- A loose pressure pad in the clamp that joins a floor stand to a display panel.
- The clamp's slot is 9.7 mm wide, 9.5 mm deep and 56 mm long, open at the top and at both ends. Datum: middle of the slot's floor.
- The panel is 6.06 mm thick and lies against one flank. Panels up to 0.9 mm thicker must still fit.
- Four M4 set screws come through the other flank at −21, −7, 7 and 21 mm along the slot, 4.75 mm above the floor. Each ends in a dog point, 2.5 mm in diameter and 2 mm long, and presses with 1.5 kN.
- The pad must not drop out when the screws are slackened to slide the stand off.
- It must not mark the panel's surface. Indoors; sixteen a year.

Four bare screw points would dent the panel, so the pad has to spread 6 kN. The panel leaves 3.64 mm of the slot. A 2.66 mm plate takes most of that and still leaves nearly 1 mm for thicker panels. At that thickness I want steel, which bends a third as much as aluminium would.

The plate is 54 × 9 mm, just inside the slot's outline, so it uses almost the whole gripping face: 6,000 / (54 × 9) = 12 MPa on average.

Four 2.6 mm holes match the screws, and the pad hangs on their dog points. These are 2 mm long, shorter than the plate is thick, so the screws' shoulders press the pad and no point reaches the panel. Slackened a little, the screws still carry it while the panel is in the slot. Once the panel has left, the pad has 7 mm to move in and the points reach only 2 mm into it, so on them alone a knock or a tilt could drop it out. I therefore ask the clamp's designer for a neodymium magnet, 5 mm across and 5 mm long, midway between the middle two screws. It is glued flush with the slot into a 5.1 mm hole, drilled from outside through the 6.15 mm flank. The pad weighs 10 g, or 0.1 N; even across the 1 mm that a clamped panel leaves, the magnet pulls it back toward the screws with over 1 N. So the steel has to be mild steel, as most stainless is hardly magnetic.

It is laser-cut, with the small holes drilled. Tumbling takes off the burrs that would scratch the panel.

CAD program (build123d, mm):

```python
"""Saddle jaw, the clamp's pressure pad, lying flat: x runs along the slot, z from the panel to the screws.
The origin is the middle of the face on the panel, 4.75 above the slot's floor."""

from functools import cache
from build123d import *

SADDLE_HEAD, SADDLE_DEEP = (56, 22, 16), 9.5  # the clamp head's length, width and height; its slot's depth
JAW_T = 2.66
JAW_SCREW_XS = (-21, -7, 7, 21)
DOG_D = 2.5
Z = Vector(0, 0, 1)


def sheet(outline, thickness):
    with BuildPart() as plate:
        extrude(outline, thickness, dir=Z)
    return plate.part


def holes(points, d):
    with Locations(*points):
        Circle(d / 2, mode=Mode.SUBTRACT)


JAW_HOLES, JAW_HOLE_D = [(x, 0) for x in JAW_SCREW_XS], DOG_D + 0.1


@cache
def make_saddle_jaw():
    with BuildSketch() as outline:  # hangs on the screws' dog points; the magnet asked for in the clamp is to hold it back on them
        RectangleRounded(SADDLE_HEAD[0] - 2, SADDLE_DEEP - 0.5, 1)
        holes(JAW_HOLES, JAW_HOLE_D)
    return sheet(outline.sketch, JAW_T)


result = make_saddle_jaw()
```
